- A catch on top of a rubber damper: if a drone's camera cage jumps, this stops it.
- Datum: the disc's underside, on the pin's axis.
- The pin comes up from below: 4.4 mm shoulder at z 0, neck 3.4 mm across and 3.4 long, then a barb 4.2 mm across with a tapered point. The disc must snap over the barb by hand.
- The damper's 12 mm flange lies 1.5 mm below; it sits in an 8 mm hole in the cage.
- The video transmitter's side stands 8.2 mm from the axis; at the rear a round sleeve stands 8.0 mm from it.
- Crash pull about 17 N upward; no load in flight.
- Outdoor use, 8,000 a year.

The bore has to open for the barb and then close behind it. It tapers from 4.2 mm at the bottom, where the barb's point enters freely, to 3.6 at the top. Two crossed slits, 1 mm wide, split the hub into four fingers that spread by 0.3 mm each. The slits stop at 5.2 mm radius, so an unbroken outer band keeps the disc whole.

At 12.8 mm across it covers the damper's flange and stays clear of the transmitter. The hub is 3.2 mm high, 0.2 less than the neck. Under the barb about 2.5 mm² carries the load: 17 / 2.5 = 7 MPa, little for polycarbonate. Moulding needs no slide: the core forms the tapered bore, and blades in the cavity form the slits.

The part in CadQuery (millimetres):

```python
"""Retaining disc."""

import cadquery as cq

DISC_D, DISC_T, DISC_RIM, DISC_HUB_D, DISC_HUB_H, DISC_BORE, DISC_LEAD, DISC_SLIT, DISC_SLIT_R = 12.8, 1.3, 0.3, 6.2, 3.2, 3.6, 0.3, 1, 5.2

r, bore = DISC_D / 2, DISC_BORE / 2
disc = (
    cq.Workplane("XZ")
    .polyline([(bore + DISC_LEAD, 0), (r, 0), (r - 0.05, DISC_T + DISC_RIM), (r - 1, DISC_T + DISC_RIM), (r - 1.1, DISC_T), (DISC_HUB_D / 2, DISC_T),
               (bore + 0.9, DISC_HUB_H), (bore, DISC_HUB_H)])
    .close()
    .revolve(360, (0, 0), (0, 1))
    .edges(cq.selectors.BoxSelector((-r, -r, DISC_T - 0.01), (r, r, DISC_T + 0.01), boundingbox=True))
    .fillet(0.3)
)
for angle in (0, 90):
    disc = disc.cut(cq.Workplane("XY").slot2D(2 * DISC_SLIT_R, DISC_SLIT, angle).extrude(DISC_HUB_H))

result = disc
```
